- Covers the opening in a gripper's jaw face, behind which a wedge moves, and keeps chips and fingertips out.
- Datum: the jaw face, z 0, positive into the body; x runs along the jaws' travel.
- Seat: a shallow recess to z 0.5, 18.6 x 24.1 with corners of R2.8, and four M2 threads at x ±5.6, y ±9.1.
- Countersunk M2 screws, heads Ø3.8 and 1.2 high, which must not stand out.
- Jaws slide behind the plate from z 0.8. Their finger pads start at x ±9.8 when closed.
- Fingers bolt on at z -1.5 and may reach across the plate.
- No working load, but knocks from parts. Dry air, traces of grease.
- 1,000 a year, with no press tool.

Between the recess and the fingers there is 2 mm. I use 1.5 mm sheet, which stands 1 mm out of the jaw face and stays 0.5 mm clear of the fingers. It also takes the whole 1.2 mm screw head, so the heads end flush in their 4.4 mm countersinks.

Stainless 304 needs no coating and stands knocks in this exposed place. The outline is laser-cut, which needs no tool. The holes are drilled and countersunk in a jig.

The plate measures 18 x 23.5 mm with R2.5 corners and has 0.3 mm of room all round, so the screws place it and not the recess. Its ends at x ±9 leave 0.8 mm to the closed finger pads.

The model, in build123d:

```python
"""Chamber plate. Here z 0 is its inner face, which lies on the recess at the brief's z 0.5, and z points out of the body."""

from build123d import *

CLEAR = {1.6: 1.8, 2: 2.4, 2.5: 2.9, 3: 3.4}  # ISO 273 clearance holes
PLATE_L = 18
PLATE_W = 23.5
PLATE_T = 1.5
PLATE_R = 2.5
PLATE_SCREW_X, PLATE_SCREW_Y, PLATE_M, PLATE_SINK_D = 5.6, 9.1, 2, 4.4


def corners(x, y):
    return [(-x, -y), (x, -y), (x, y), (-x, y)]


PLATE_SCREWS = corners(PLATE_SCREW_X, PLATE_SCREW_Y)

with BuildPart() as plate:
    with BuildSketch():
        RectangleRounded(PLATE_L, PLATE_W, PLATE_R)
    extrude(amount=PLATE_T)
    with Locations((0, 0, PLATE_T)), Locations(*PLATE_SCREWS):
        CounterSinkHole(CLEAR[PLATE_M] / 2, PLATE_SINK_D / 2, counter_sink_angle=90)

result = plate.part
```
